Two angular contact bearings at the motor end of a ball screw need their inner rings clamped against a shoulder with about 3 kN, to hold 360 N of thrust either way at up to 3,000 rpm without working loose. Measured from the inner ring's end face towards the motor, the screw's M8 x 1 thread runs from 0 to 9 mm, a fixed housing lip of 18 mm bore surrounds it from 0 to 2.5 mm, and a coupling, fitted last, starts at 9.5 mm; the inner ring is 12.5 mm across, and the standing outer ring begins at 13 mm diameter. Beyond the lip, tools reach in from above or along the axis through a 28 mm bore; the part must come off without spoiling the thread, works in indoor air with fine dust at 0 to 50 °C, and is needed 1,200 times a year.

The nut must press on the turning ring and miss the standing one, so it has a nose 11.5 mm in diameter. The nose is 2.5 mm long, like the lip, which leaves the whole 6.5 mm head outside it, within reach of a tool.

Tightening to 5 Nm gives 5 / (0.2 x 0.008) = 3.1 kN, or 3,100 / 53.6 mm² = 58 MPa on the nose.

I turn it from C45 and cut thread and clamping face in one chucking, so that the face is square to the thread and does not tilt the rings. Three slots, 3.5 mm wide and 2 mm deep, take the key. Their floors lie 6 mm from the axis, outside the nose, so the cutter runs straight through.

An M3 x 4 set screw locks the nut. It sits between two slots, flush in the 16 mm head's 4 mm wall, and its brass tip spares the thread. The nut is blackened.

The model, in OpenSCAD:

```openscad
// Lock nut. Its nose reaches through the bracket's lip to the inner ring.
// x = 0 is the head's face towards the motor; the nose meets the inner ring at x = LOCK_L.

$fn = 96;

BREAK = 0.3;
JOURNAL_D = 8;
BRACKET_WALL = 18.5;
SEAT_DEPTH = 16;
LOCK_D = 16;
LOCK_HEAD = 6.5;
LOCK_SLOT_W = 3.5;
LOCK_SLOT_H = 2;
LOCK_SLOTS = [30, 150, 270];
NOSE_D = 11.5;
LOCK_L = LOCK_HEAD + BRACKET_WALL - SEAT_DEPTH;
eps = 0.01;

// Solid of revolution about x from [x, diameter] corners.
module turned(profile) {
    rotate([90, 0, 90])
        rotate_extrude()
            polygon([for (p = profile) [p[1] / 2, p[0]]]);
}

module slots() {
    rotate([90, 0, 90])
        translate([0, 0, -eps])
            linear_extrude(LOCK_HEAD + 2 * eps)
                for (angle = LOCK_SLOTS)
                    rotate(angle)
                        translate([LOCK_D / 2, 0])
                            square([2 * LOCK_SLOT_H, LOCK_SLOT_W], center = true);
}

module nut() {
    difference() {
        turned([
            [0, JOURNAL_D],
            [LOCK_L, JOURNAL_D],
            [LOCK_L, NOSE_D],
            [LOCK_HEAD, NOSE_D],
            [LOCK_HEAD, LOCK_D - 2 * BREAK],
            [LOCK_HEAD - BREAK, LOCK_D],
            [BREAK, LOCK_D],
            [0, LOCK_D - 2 * BREAK]
        ]);
        slots();
        translate([LOCK_HEAD / 2, 0, 0])
            cylinder(d = 3, h = LOCK_D / 2 + eps);
    }
}

nut();
```
